- Job: keep drool, hair and dust off a pet toy's charging socket. The owner opens it with a fingernail for every charge, and it must not get lost.
- Datum: z outward along the socket's axis from the toy's centre, y up, mm.
- Seat: recess 20.7 across, floor at z 24.7, opening 18.8. A fingernail channel runs out at the bottom, 5.2 wide.
- Under it: a deck, z 22.3 to 23.6. It has a slot 8.1 x 1.9 centred at y 7.6, and windows at 230° and 310° whose upper edges, at z 23.9, can be hooked out to radius 10.5.
- Below the deck: a board at z 20.8, onto which the deck is screwed down, and a 2 mm peg at y 5.2 between them.
- The socket's guard stands to z 26.1 in the middle, about 11 x 5.5.
- When open it must leave room for a plug grip 13 x 7.
- Yearly need: 200,000.

One piece has to be lid, hinge and catch, so it is pressed in silicone, which bends at the hinge and strips off the mould's undercuts.

The lid is a dome 20.6 mm across and 1 mm thick, with a 27.8 mm outer radius so that it arches over the guard. Its strap, 8 × 1.8 mm, passes down through the deck's slot and turns under the deck. There it lies in a 1.5 mm gap, so it is squeezed by 0.3 mm, and the peg passes through it. The strap is held by shape as well as by friction. The bend lies above y 6.5, about 3 mm clear of the plug's grip.

At the bottom, two latches 6.5 mm long hook 0.9 mm outward under the window edges. Their tapered noses lead them in when the lid is pressed. Between them a tab 4.6 mm wide reaches 1.3 mm past the dome's edge, over the nail channel, so a fingernail can lift it.

The model, in build123d:

```python
"""Port cover. A flap with two tapered latches and a tab for a fingernail. Its strap passes through the deck, lies over a peg,
and is clamped on the board by the deck's screws"""

import math
from build123d import *

lead_in = 0.3
play = 0.05
board_t = 0.8
cheek_board_z = 20
tact_h = 2.5
yoke_boss_z = 22.3
ledge_d = 18.8
ledge_z = 23.6
ledge_t = 1.1
cap_d = 20.6
cap_dome_r = 27.8
cap_t = 1
cap_lip_t = 1.6
cap_stem_d = 3
latch_angles = (230, 310)
latch_len = 6.5
latch_bead = 0.9
latch_z = 23.9
latch_nose_r = 8.5
strap_w = 8
strap_t = 1.8
strap_y = 6.7
strap_end_y = 2.4
strap_peg_y = 5.2
strap_peg_d = 2
nail_tab_w = 4.6
nail_tab_y = -11.6
cheek_top_z = cheek_board_z + board_t
cap_seat_z = ledge_z + ledge_t
neck_r = ledge_d / 2 - play
UP = (Align.CENTER, Align.CENTER, Align.MIN)


def leg(radius, other):
    """The other coordinate of a point on a circle."""
    return math.sqrt(radius ** 2 - other ** 2)


def level(z):
    return Plane.XY.offset(z)


def ring_sector(profile, width, r):
    """A profile turned about Z over a width at radius r, centred on +X."""
    arc = math.degrees(width / r)
    with BuildPart() as sector:
        with BuildSketch(Plane.XZ.rotated((0, 0, -arc / 2))):
            Polygon(*profile, align=None)
        revolve(axis=Axis.Z, revolution_arc=arc)
    return sector.part


def cap_dome(stem=False):
    """A silicone dome whose rim lies on the seat's ledge. This lid is made without the stem."""
    r, inner_r = cap_d / 2, cap_dome_r - cap_t
    with BuildPart() as cap:
        with BuildSketch(Plane.XZ):
            with BuildLine():
                edge, inner_edge = (r, leg(cap_dome_r, r)), (neck_r, leg(inner_r, neck_r))
                RadiusArc((0, cap_dome_r), edge, cap_dome_r)
                Polyline(edge, (r, cap_seat_z), (neck_r, cap_seat_z), inner_edge)
                root_r, foot_z = cap_stem_d / 2 + 0.2, cheek_top_z + tact_h
                middle = [(root_r, leg(inner_r, root_r)), (cap_stem_d / 2, foot_z), (0, foot_z)] if stem else [(0, inner_r)]
                RadiusArc(middle[0], inner_edge, inner_r)
                for start, end in zip(middle, middle[1:] + [(0, cap_dome_r)]):
                    Line(start, end)
            make_face()
        revolve(axis=Axis.Z)
    return cap.part


def cap_lip(foot, length):
    """A wall that hangs from a dome inside the ledge, and ends in the given corners."""
    inner_r, back = cap_dome_r - cap_t, neck_r - cap_lip_t
    return ring_sector([*foot, (neck_r, cap_seat_z), (neck_r + 0.2, cap_seat_z), (neck_r + 0.2, leg(inner_r, neck_r) + 0.5), (back, leg(inner_r, back) + 0.3)], length, neck_r)


catch_z, end_z, foot_z = latch_z - play, yoke_boss_z + play, yoke_boss_z - strap_t
latch = cap_lip([(neck_r - cap_lip_t, end_z), (latch_nose_r, end_z), (neck_r + latch_bead, catch_z - lead_in), (neck_r + latch_bead, catch_z), (neck_r, catch_z)], latch_len)
back_y = strap_y + strap_t
with BuildPart() as strap:
    with BuildSketch(Plane.YZ):
        Polygon((strap_end_y, foot_z), (back_y - 2 * lead_in, foot_z), (back_y, foot_z + 2 * lead_in), (back_y, cap_dome_r), (strap_y, cap_dome_r), (strap_y, yoke_boss_z),
                (strap_end_y, yoke_boss_z), align=None)
    extrude(amount=strap_w / 2, both=True)
    Sphere(cap_dome_r - cap_t / 2, rotation=(0, 90, 0), mode=Mode.INTERSECT)
    with Locations((0, strap_peg_y, foot_z)):
        Cylinder(strap_peg_d / 2, strap_t, align=UP, mode=Mode.SUBTRACT)
with BuildPart() as cover:
    add(cap_dome())
    add(strap.part)
    with Locations(*[Location((0, 0), angle) for angle in latch_angles]):
        add(latch)
    with BuildSketch(level(cap_seat_z)):
        with Locations((0, nail_tab_y)):
            RectangleRounded(nail_tab_w, -nail_tab_y, 1, align=(Align.CENTER, Align.MIN))
        Circle(neck_r + lead_in, mode=Mode.SUBTRACT)
    extrude(amount=cap_t)

result = cover.part
```
